On overload, a bimetal blade in a circuit breaker bends upward. The tie bar passes that movement to the trip lever, in one direction only. Heights are from the cold blade's top face, widths from mid-plane.

- **Blade:** live and hot, 6.8 mm wide, 0.6 thick.
- **Lever peg:** 2 mm diameter, 3.9 in front of the bar's plane, from 4.7 to 7.35 toward the cover. Its underside is 17.4 below the datum at ON. Lifting it takes about 6 x 0.3 x 7.1 / 12 = 1.1 N of catch friction and 0.3 N of spring.
- **Between them:** the moving contact swings at heights -8 to -17. Lever and braid use the width up to 4.7 on the cover's side.
- **Guides:** vertical tracks, 3.0 wide in the base and 1.8 in the cover, both from width 5.6 to the walls at 7.6. The base's reach down to height -23.0, the cover's only to -12.8; below that the cover is open toward the peg.
- **Room:** 5.5 above, 23.8 below. Travel is 3.6 mm.

The bar goes in from the cover's side, after blade and contact, and must stand unaided until the cover is on. 2,000,000 a year.

Blade and contact are already in place when the bar arrives, so it is a C that is open toward the base and drops over both. Glass-filled PBT insulates the live blade from the lever and stands its warmth. It is moulded flat.

- **Legs:** the upper one lies 0.05 mm above the cold blade, which lifts it. The lower one is 23 mm further down, under the contact, and keeps the bar upright.
- **Feet:** each leg ends in a foot 2.7 mm wide, which stands in the base's track with 0.15 mm of play a side. The bar so stays up before the cover is fitted.
- **Post:** it joins the legs on the cover's side, from 5.0 to 7.45 mm off the middle, clear of lever and braid.
- **Finger:** it reaches forward under the peg with 0.15 mm of air. It can only lift, so the lever can trip by other means without dragging the bar or the blade.
- **Strength:** the legs are 1.5 x 1.5 mm. The blade's push bends the upper one with 1.4 x 5 / 0.56 = 12 MPa.

The part in FreeCAD (millimetres):

```python
"""Tie bar. Drawn flat: X across the case toward the cover, Y up from the case's middle, with the cold blade's top face at Y = 21.8, and -Z forward. It stands on two legs astride bimetal and contact; the bimetal draws one leg, and the finger the trip lever."""

import FreeCAD as App
import Part
from FreeCAD import Vector
from math import atan2, cos, degrees, hypot, radians, sin, tan


def polar(radius, angle, about=(0, 0)):
    return about[0] + radius * cos(radians(angle)), about[1] + radius * sin(radians(angle))


def turned(point, angle, about=(0, 0)):
    return polar(hypot(*point), bearing((0, 0), point) + angle, about)


def bearing(a, b):
    return degrees(atan2(b[1] - a[1], b[0] - a[0]))


HALF, WALL, RIB, DRAFT, PLAY = 8.9, 1.3, 1.2, 0.6, 0.05
FLOOR = HALF - WALL
PIVOT = (48.5, 6)
OVERTRAVEL = 10  # what play and the give of the warm mouldings leave of these degrees is the contacts' wipe
LEVER_Z = (2.5, 4.7)
TIE_PEG = (-12, 1.5)
BIMETAL_Y = 21.2
BIMETAL_T = 0.6
TIE_X = 32.5
TIE_T = 1.5
TIE_POST = 1.5
TIE_FOOT = 2.7
TIE_LEG = -1.2
TIE_Y = turned(TIE_PEG, OVERTRAVEL, PIVOT)[1] - 1.15 - TIE_POST, BIMETAL_Y + BIMETAL_T + PLAY + TIE_POST


def outline(x0, y0, x1, y1, z):
    """A rectangular wire at height z."""
    return Part.makePolygon([Vector(x0, y0, z), Vector(x1, y0, z), Vector(x1, y1, z), Vector(x0, y1, z), Vector(x0, y0, z)])


def block(x0, y0, x1, y1, thickness):
    """A box with its thickness centred on z = 0."""
    return Part.makeBox(x1 - x0, y1 - y0, thickness, Vector(x0, y0, -thickness / 2))


def rise(z0, z1, x0, y0, x1, y1):
    """A rectangular post from z0 to z1, narrowing by the draft."""
    d = abs(z1 - z0) * tan(radians(DRAFT))
    return Part.makeLoft([outline(x0, y0, x1, y1, z0), outline(x0 + d, y0 + d, x1 - d, y1 - d, z1)], True, True)


edge, arm, (finger, top) = FLOOR - 0.15, LEVER_Z[1] + 0.3, TIE_Y

# The opening between the legs, its two inner corners rounded
opening = block(-HALF, TIE_LEG + TIE_POST, arm, top - TIE_POST, TIE_T)
corners = [e for e in opening.Edges if e.CenterOfMass.x > arm - 0.01 and abs(e.CenterOfMass.z) < 0.01]
opening = opening.makeFillet(0.8, corners)

bar = block(-edge, TIE_LEG, edge, top, TIE_T).cut(opening)
feet = [block(-edge, y, RIB - edge, y + TIE_POST, TIE_FOOT) for y in (TIE_LEG, top - TIE_POST)]
post = rise(-TIE_T / 2, TIE_X - PIVOT[0] - TIE_PEG[0] - 1.3, arm, finger, edge, finger + TIE_POST)

result = bar.multiFuse(feet + [post]).removeSplitter()
Part.show(result)
```
